Eight solenoid valves fill and vent the air chambers of a therapy device. They share this block for supply, exhaust and outlets.

- Valves: 3/2, for a sub-base, 16 mm wide with a 38 mm long foot. Three ports lie in line 8.5 mm apart: supply, outlet, exhaust. Two M3 screws stand 31 mm apart, and reach 5 mm into the block.
- Supply: 0.49 bar through a G1/8 fitting, with a G1/8 relief valve and an M5 pressure sensor on the same passage.
- Exhaust: through one G1/8 silencer.
- Outlets: eight M5 push-in fittings for 4 mm tube, bodies 10 mm across, all on one side.
- Fixing: two M4 press nuts in a deck, 154 mm apart.
- Dry, oil-free air. 60 blocks a year.

Straight crossing holes in a block replace sixteen loose tube joints. I saw it from 6061-T6 flat bar, 164 x 38.1 x 26 mm, mill the valve face and anodise it.

Valves stand at an 18 mm pitch, 2 mm apart. Two galleries run the full length under the outer port rows. They are drilled 8.8 mm, the core size of G1/8, so one drill makes gallery and thread cores at both ends. That gives four ports: feed, relief valve, silencer and a plug.

Each outlet drops between the galleries through a 2.5 mm hole with 2.8 mm of wall, then turns out to the side at z 6.5, 3 mm below them. The sensor's M5 enters the supply gallery between the two middle stations. M3 threads are 6.5 mm deep and end beside the galleries with about 1.7 mm of metal between, so their position and depth need care.

The part in CadQuery (millimetres):

```python
"""Manifold."""

import math
import cadquery as cq


def slope(angle):
    return math.tan(math.radians(angle))


def grid(us, vs):
    return [(u, v) for v in vs for u in us]


def both(size, middle=0):
    return middle - size, middle + size


def row(pitch, count, middle=0):
    return [middle + pitch * (k - (count - 1) / 2) for k in range(count)]


CLEAR = {3: 3.4, 4: 4.5, 5: 5.5, 6: 6.6, 8: 9}  # clearance holes, ISO 273 medium
PITCH = {3: 0.5, 4: 0.7, 5: 0.8, 6: 1, 8: 1.25, 10: 1.5, 12: 1.75}
G18 = 9.73
MANIFOLD = (164, 38.1, 26)
STATIONS = row(18, 8)
GALLERY_Y, GALLERY_Z, GALLERY_D, OUTLET_Z, VALVE_PORT = 8.5, 16, 8.8, 6.5, 2.5  # supply at +y, exhaust at -y
GALLERY_THREAD, OUTLET_THREAD, VALVE_THREAD = 10, 6, 6.5
VALVE_SCREWS = both(15.5)
MANIFOLD_SCREWS = both(77)


def on(part, face, spots):
    """The spots on an outer face, measured from the part's origin."""
    return part.faces(face).workplane(origin=(0, 0, 0)).pushPoints(spots)


def drilled(part, face, spots, diameter, depth, point=118):
    """Blind holes that end in the drill's point."""
    tip = depth + diameter / 2 / slope(point / 2)
    drill = (
        cq.Workplane("XZ")
        .polyline([(0, 0), (diameter / 2, 0), (diameter / 2, -depth), (0, -tip)])
        .close()
        .revolve(360, (0, 0, 0), (0, 1, 0))
        .val()
    )
    return on(part, face, spots).eachpoint(lambda loc: drill.moved(loc), True, combine="cut")


def tapped(part, face, spots, size, depth, pitch=None):
    """Blind threads at their major diameter, drilled three pitches deeper."""
    pitch = pitch or PITCH[size]
    part = drilled(part, face, spots, round(size - pitch + 0.01, 1), depth + 3 * pitch)
    return on(part, face, spots).hole(size, depth)


long, wide, high = MANIFOLD
galleries = [(y, GALLERY_Z) for y in both(GALLERY_Y)]
outlets = [(x, OUTLET_Z) for x in STATIONS]

manifold = cq.Workplane("XY").box(long, wide, high, centered=(True, True, False))
manifold = on(manifold, ">X", galleries).cboreHole(GALLERY_D, G18, GALLERY_THREAD)
manifold = on(manifold, "<X", galleries).hole(G18, GALLERY_THREAD)
manifold = on(manifold, ">Z", grid(STATIONS, both(GALLERY_Y))).hole(VALVE_PORT, high - GALLERY_Z)
manifold = drilled(manifold, ">Z", grid(STATIONS, [0]), VALVE_PORT, high - OUTLET_Z)
manifold = drilled(manifold, ">Y", outlets, 4.2, wide / 2 + 1)
manifold = on(manifold, ">Y", outlets).hole(5, OUTLET_THREAD)
manifold = on(manifold, ">Y", [(0, GALLERY_Z)]).hole(5, wide / 2 - GALLERY_Y)  # the supply gallery's sensor
manifold = tapped(manifold, ">Z", grid(STATIONS, VALVE_SCREWS), 3, VALVE_THREAD)
manifold = on(manifold, ">Z", grid(MANIFOLD_SCREWS, [0])).hole(CLEAR[4])

result = manifold
```
